Between a servo's fast and slow gears sits one that must reach over an obstacle. Heights are from its lower face, in mm.
- Axis: a fixed 1.2 steel pin that rises from a hood on the deck. The hood is 6.5 across and ends at 3.4, where the gear may rest. The pin's upper socket starts at 10.2.
- Input, at 9.0 centres: an 11-tooth acetal pinion, module 0.3, 25°, from −0.5 to 1.55; ratio 49:11. The wheel below that pinion has its top at −0.5.
- Output, on the same neighbouring axis: a 36-tooth wheel of glass-filled PBT, module 0.4, 25°, from 7.0 to 10.1; ratio 4:1. Beneath it, from 1.6 to 7.0, is a pinion 7.35 across.
- Stall: 9 N at the input and 34 N at the output.
- 585 rpm, greased.
- 200,000 pieces a year.

The two meshes lie 5.8 mm apart in height with a hood between them, so the gear becomes a hat: a thin wheel as the brim, a hollow body over the hood, and the pinion on the crown. It is moulded in PA6-GF30, because the 34 N falls on teeth of only 0.4 module.

The brim has 49 teeth and is 1.2 mm thick. The body is 9 mm across at the crown and about 7.1 mm inside, so it clears the hood by 0.3 mm and leaves room for the neighbour's pinion. A 1.1 mm web closes it.

A 3.4 mm hub comes down inside to 3.5 mm, 0.1 mm above the hood, which makes the bore 6.6 mm long and steadies the gear. The pinion has 9 thick teeth and 0.82 mm of material between root and bore. Its upper end is chamfered for the wheel that slides down over it. Three shallow wells in the brim keep gate stubs below the face.

The part in CadQuery (millimetres):

```python
"""Second gear."""

from math import acos, cos, degrees, hypot, pi, radians, sin, sqrt, tan
import cadquery as cq

draft_angle = 0.5  # the body's outer wall leans by twice this
inner_radius = 0.4
lead_in, small_lead_in = 0.3, 0.15
lean = tan(radians(draft_angle))
stages = {
    1: dict(module=0.3, pinion=9, wheel=47, angle=20, tips=(1.4, 0.6), thick=1.8, z=22.5, face=0.8),
    2: dict(module=0.3, pinion=11, wheel=49, angle=25, tips=(1.2, 0.8), thick=1.8, z=23.8, face=1.2),
    3: dict(module=0.4, pinion=9, wheel=36, angle=25, tips=(1.25, 0.7), thick=1.85, z=30.8, face=3.1),
    4: dict(module=0.65, pinion=9, wheel=25, angle=25, tips=(1.15, 0.7), thick=1.7, z=24.6, face=5.8),
}
backlash, root_clearance = 0.06, 0.2  # in millimetres, and in modules
wheel_tops = {n: s["z"] + s["face"] for n, s in stages.items()}
short_pin_d = 1.2
gear_play = 0.04
end_float = 0.1
wheel_gap = 0.4
hat_inner_d, hat_outer_d, hat_hub_d, hat_web = 7.2, 9, 3.4, 1.1
gate_well_d = 1.4
gate_well_depth = 0.25
second_gate_radius = 4.7
hat_top = stages[3]["z"] - wheel_gap
hood_top = 27.2


def half_section(points):
    """A section of (diameter, height) or (diameter, height, corner radius) points, to be revolved about the upright axis."""
    outline = [(d / 2, z) for d, z, *_ in points]
    sketch = cq.Sketch().polygon(outline + outline[:1])
    for d, z, radius in (p for p in points if len(p) == 3):
        sketch.reset().vertices(cq.selectors.NearestToPointSelector((d / 2, z, 0))).fillet(radius)
    return cq.Workplane("XZ").placeSketch(sketch.reset())


def boss(d, root, tip):
    """The half section of a drafted round boss, with a fillet at its root."""
    root_d, sunk = d + 4 * lean * abs(tip - root), root + (0.1 if root > tip else -0.1)
    skirt_d = root_d + 3 * lead_in
    return half_section([(0, sunk), (skirt_d, sunk), (skirt_d, root), (root_d, root, lead_in), (d, tip), (0, tip)])


def blind_hole(d, mouth, bottom, chamfer_size=small_lead_in):
    """The half section of a blind hole with a lead-in at its mouth."""
    step = chamfer_size if bottom > mouth else -chamfer_size
    return half_section([(0, mouth), (d + 2 * chamfer_size, mouth), (d, mouth + step), (d, bottom), (0, bottom)])


def polar(radius, angle):
    return radius * cos(angle), radius * sin(angle)


def tip_d(stage, member):
    s = stages[stage]
    return s["module"] * (s[member] + 2 * s["tips"][member == "wheel"])


def teeth(stage, member, z=0):
    """Involute outline of a stage's "pinion" (a tooth on +x) or "wheel" (a gap on +x), with rounded roots."""
    s, alpha, is_pinion = stages[stage], radians(stages[stage]["angle"]), member == "pinion"
    module, count = s["module"], s[member]
    thick = s["thick"] if is_pinion else pi - s["thick"] - backlash / module
    base, tip = module * count / 2 * cos(alpha), tip_d(stage, member) / 2
    form = tip - sum(s["tips"]) * module
    root = form - root_clearance * module
    at_base = thick / count + tan(alpha) - alpha
    first, last = (sqrt(max(r / base, 1) ** 2 - 1) for r in (form, tip))
    radii = [base * hypot(1, first + (last - first) * k / 4) for k in range(5)]
    flank = [(r, at_base - tan(acos(base / r)) + acos(base / r)) for r in radii]
    if form < base:
        flank[0] = (form, at_base)
    pitch, foot, land = 2 * pi / count, flank[0][1], flank[-1][1]
    turns = [pitch * (k + (0 if is_pinion else 0.5)) for k in range(count)]
    outline = cq.Workplane("XY").workplane(offset=z)
    for turn in turns:
        outline = (
            outline.spline([polar(r, turn - half) for r, half in flank])
            .threePointArc(polar(tip, turn), polar(tip, turn + land))
            .spline([polar(r, turn + half) for r, half in reversed(flank)])
            .threePointArc(polar(root, turn + pitch / 2), polar(form, turn + pitch - foot))
        )
    return outline.close()


def tooth_entry(stage, member, z, inward):
    """The half section of the chamfer on the teeth's ends at height z, by which they slide into mesh; the teeth lie above (1) or below (-1)."""
    d, c = tip_d(stage, member), small_lead_in
    return half_section([(d - 2 * c, z), (d + 2 * c, z), (d + 2 * c, z + 2 * c * inward)])


def pin_bore(pin_d, bottom, top):
    """The half section of a gear's greased running bore, with a lead-in below."""
    return blind_hole(pin_d + gear_play, bottom, top)


z, face = stages[2]["z"], stages[2]["face"]
crown, hub, height = hat_top - z, hood_top + end_float - z, wheel_tops[3] - z

gear = teeth(2, "wheel").extrude(face).rotate((0, 0, 0), (0, 0, 1), 180)
gear = gear.union(boss(hat_outer_d, face, crown).revolve())
gear = gear.faces(">Z").edges().fillet(2 * inner_radius)

pinion = teeth(3, "pinion", crown).extrude(height - crown).rotate((0, 0, 0), (0, 0, 1), 180)
gear = gear.union(pinion.cut(tooth_entry(3, "pinion", height, -1).revolve()))

hat = half_section([(0, 0), (hat_inner_d, 0), (hat_inner_d - 0.2, crown - hat_web, inner_radius), (hat_hub_d + 0.1, crown - hat_web, inner_radius),
                    (hat_hub_d, hub), (0, hub)])
gear = gear.cut(hat.revolve())
gear = gear.cut(pin_bore(short_pin_d, hub, height).revolve())

gate_wells = cq.Workplane("XY").polarArray(second_gate_radius, 0, 360, 3).circle(gate_well_d / 2).extrude(gate_well_depth)
result = gear.cut(gate_wells)
```
